A full reel of welding wire, 15.8 kg, turns on this part, level, beside a robot's turret. Measure along its axis from the face of the steel bracket that carries it, which is 8 mm thick.

A drum's plastic floor, 2.6 mm thick, lies on the bracket and has to be clamped. The reel runs on a moulded hub. The hub's bore is tapered, 44.5 mm at 15 and 42.5 mm at 120, and its flange runs against a face at 15. The reel's middle is at 69.5. In front, a cap with a felt ring brakes the reel. The cap floats from 123.5 to 131.5, and one central M8 screw presses it on to set the drag. A hole of 6.5 mm, 12.5 mm off the axis, is there to keep it from turning.

The hub insulates. The place is dry and dusty. 400 a year.

The hub's bore sets the diameter, not the load. The reel gives 155 N × 54.5 mm = 8.4 Nm at the root, which is 1 MPa in a 44 mm shaft. So aluminium is ample, and it turns quickly from bar.

The shaft tapers from 44 to 42 mm, parallel to the hub's bore, with 0.25 mm of play all round. The hub therefore bears along its whole length although it is moulded with draft.

At the root is a flange, 90 mm across and 12.4 mm thick. It clamps the drum's floor against the bracket with four M6 screws from behind, on a 70 mm circle, and its front face at 15 guides the hub.

The shaft ends at 120, which is 3.5 mm short of the cap. The cap thus never seats on it, and the M8 screw presses on the felt alone. A 6 mm pin in the end face stops the cap from turning and loosening that screw.

CAD program (FreeCAD, mm):

```python
"""Spindle."""

import FreeCAD as App
import Part
from FreeCAD import Vector
import math

STOCK = 3
LEAD = 0.5  # lead-in chamfer
PITCH = {6: 1, 8: 1.25}
TAP_DRILL = {6: 5, 8: 6.8}
POINT = 1 / math.tan(math.radians(70))  # height of a 140 degree drill point, a millimetre of radius


def polar(r, angle, centre=(0, 0)):
    return centre[0] + r * math.cos(math.radians(angle)), centre[1] + r * math.sin(math.radians(angle))


def ring(pcd, count, start=0, centre=(0, 0)):
    return [polar(pcd / 2, start + 360 * k / count, centre) for k in range(count)]


def drilled(x, y, level, d, depth):
    """A blind hole down from level, with its drill point."""
    r = d / 2
    bottom = level - depth
    return [
        Part.makeCylinder(r, depth + STOCK, Vector(x, y, bottom)),
        Part.makeCone(0, r, r * POINT, Vector(x, y, bottom - r * POINT)),
    ]


SHELL_FLOOR = 2.6
REEL = (300, 103, 50.5)
REEL_AT = 18
CAP_UNDER, CAP_T = REEL_AT + REEL[1] + 2.5, 8
SPINDLE_R, SPINDLE_FLANGE_R, SPINDLE_SHOULDER, HUB_TAPER = 21, 45, 15, 1  # the spindle follows the draft of the moulded hub
SPINDLE_END = CAP_UNDER - 3.5  # the cap floats on the felt and is pinned against turning, so its screw sets the drag

# flange with chamfered edges
flange_low = Part.makeCone(SPINDLE_FLANGE_R - LEAD, SPINDLE_FLANGE_R, LEAD, Vector(0, 0, SHELL_FLOOR))
flange = Part.makeCylinder(SPINDLE_FLANGE_R, SPINDLE_SHOULDER - SHELL_FLOOR - 2 * LEAD, Vector(0, 0, SHELL_FLOOR + LEAD))
flange_high = Part.makeCone(SPINDLE_FLANGE_R, SPINDLE_FLANGE_R - LEAD, LEAD, Vector(0, 0, SPINDLE_SHOULDER - LEAD))

# tapered hub with a chamfered end
hub = Part.makeCone(SPINDLE_R + HUB_TAPER, SPINDLE_R, SPINDLE_END - LEAD - SPINDLE_SHOULDER, Vector(0, 0, SPINDLE_SHOULDER))
hub_end = Part.makeCone(SPINDLE_R, SPINDLE_R - LEAD, LEAD, Vector(0, 0, SPINDLE_END - LEAD))

spindle = flange_low.multiFuse([flange, flange_high, hub, hub_end]).removeSplitter()

# M6 threads through the flange
SPINDLE_BOLTS = [
    Part.makeCylinder(6 / 2, SPINDLE_SHOULDER - SHELL_FLOOR + 2 * LEAD, Vector(x, y, SHELL_FLOOR - LEAD))
    for x, y in ring(70, 4, 45)
]

# M8 x 25 screw through the cap: thread, then the tap drill's run-out
grip = CAP_UNDER + CAP_T - SPINDLE_END
thread = math.ceil(25 - grip + 2 * PITCH[8])
pilot = thread + math.ceil(2 * PITCH[8])
REEL_SCREW = drilled(0, 0, SPINDLE_END, TAP_DRILL[8], pilot)
REEL_SCREW.append(Part.makeCylinder(8 / 2, thread + STOCK, Vector(0, 0, SPINDLE_END - thread)))

# ISO 2338 pin, 3 d long, that is pressed in by half its length
CAP_DOWEL = drilled(12.5, 0, SPINDLE_END, 6, 1.5 * 6 + 1)

for tool in SPINDLE_BOLTS + REEL_SCREW + CAP_DOWEL:
    spindle = spindle.cut(tool)

result = spindle.removeSplitter()
Part.show(result)
```
